Each road wheel of a tracked robot hangs on a leading arm; with eight to a robot, that makes 240 arms a year.

Take the wheel's axle as origin, x rearward, z up, with the arm at its lowest. The 20 mm axle is fixed in the arm. The arm turns about a hull pin at (80, 35), on a bronze bush of 38 mm outside diameter. It may swing the wheel up by 10° and no more: a fixed 18 mm peg on the hull, at (36.4, 18.7), is there to stop it both ways.

A 25 mm coil spring stands over the axle, its foot at z = 34, located by a 10 mm dowel. It pushes with 510 to 950 N.

Keep 4 mm off the hull's face; the wheel's hub starts 30.5 mm from it. A hard landing puts 1.05 kN on the wheel, whose middle is 85.5 mm from the hull. Expect mud and salt.

The arm is one flat shape with parallel bores, so it is laser-cut from 19.05 mm S355 plate. Both eyes are then finished in one clamping, which keeps axle and pivot parallel. The thickness gives the pressed axle nearly one diameter of grip against the wheel's overhang, and leaves 7.4 mm to the hub.

The eyes have radii of 22 and 32 mm. Between them a 26.2 mm hole surrounds the peg. Its centre lies 46.5 mm from the pivot, so 5° each way moves it 4.1 mm, which is just the play between hole and peg. The stop thus costs no extra piece on the arm, and 14 mm of steel remain between this hole and the bush.

A flat at z = 34 is the spring's seat, with a reamed hole for the dowel. The dowel alone wouldn't hold the spring in place: the coil, of 4.5 mm wire, has a 16 mm bore and could wander 3 mm, yet it stands only 1 mm off the hull and already hangs 3 mm over each face of the plate. So a steel sleeve of 15.5 mm outside diameter, 8 mm long, is pressed onto the dowel, down to the seat; its bore is reamed to 9.98 mm, like the dowel's hole. The coil then has 0.25 mm of play each way, and keeps over 0.7 mm from the hull. The designer of the spring's upper bracket is asked for the same sleeve on the dowel there, pressed up to its seat; a loose one would drop off. Black zinc plating keeps rust off, with the bores masked.

The part in OpenSCAD (millimetres):

```openscad
// Swing arm.

$fn = 128;

eps = 0.01;

T19 = 19.05;
TIGHT = -0.02;

PIVOT = [80, 35];
BUSH_D = 38;
STOP_HOLE = [38, 15];
STOP_HOLE_D = 26.2;
SEAT_Z = 34;
GUIDE_DEPTH = 12;

// The direction of the straight run from circle a to circle b, each [x, y, r].
function heading(a, b) =
    atan2(b.y - a.y, b.x - a.x)
    + asin((a[2] - b[2]) / norm([b.x - a.x, b.y - a.y]));

// The angle turned between two headings: anticlockwise for r > 0, clockwise for r < 0.
function turn(from, to, r) = (to - from + 720) % 360 - (r < 0 ? 360 : 0);

// The area inside a closed band laid anticlockwise along circles [x, y, r]; r < 0 turns it the other way.
module outline(circles) {
    n = len(circles);
    polygon([
        for (i = [0 : n - 1])
            let (
                c = circles[i],
                start = heading(circles[(i + n - 1) % n], c),
                sweep = turn(start, heading(c, circles[(i + 1) % n]), c[2]),
                steps = ceil($fn * abs(sweep) / 360)
            )
            for (k = [0 : steps])
                let (a = start + sweep * k / steps)
                [c.x + c[2] * sin(a), c.y - c[2] * cos(a)]
    ]);
}

// A hole down from the origin that ends in the drill's point.
module drilled(d, depth) {
    rotate_extrude()
        polygon([
            [0, eps],
            [d / 2, eps],
            [d / 2, -depth],
            [0, -depth - 0.3 * d]
        ]);
}

difference() {
    rotate([90, 0, 0])
        linear_extrude(height = T19, center = true)
            difference() {
                outline([
                    [0, 0, 22],
                    [PIVOT.x, PIVOT.y, 32],
                    [20, SEAT_Z + 8, -8],
                    [-17, SEAT_Z - 5, 5]
                ]);
                circle(d = 20);
                translate(PIVOT) circle(d = BUSH_D);
                translate(STOP_HOLE) circle(d = STOP_HOLE_D);
            }

    // for the dowel, whose pressed-on sleeve (15.5 x 8) centres the spring
    translate([0, 0, SEAT_Z])
        drilled(10 + TIGHT, GUIDE_DEPTH + 1);
}
```
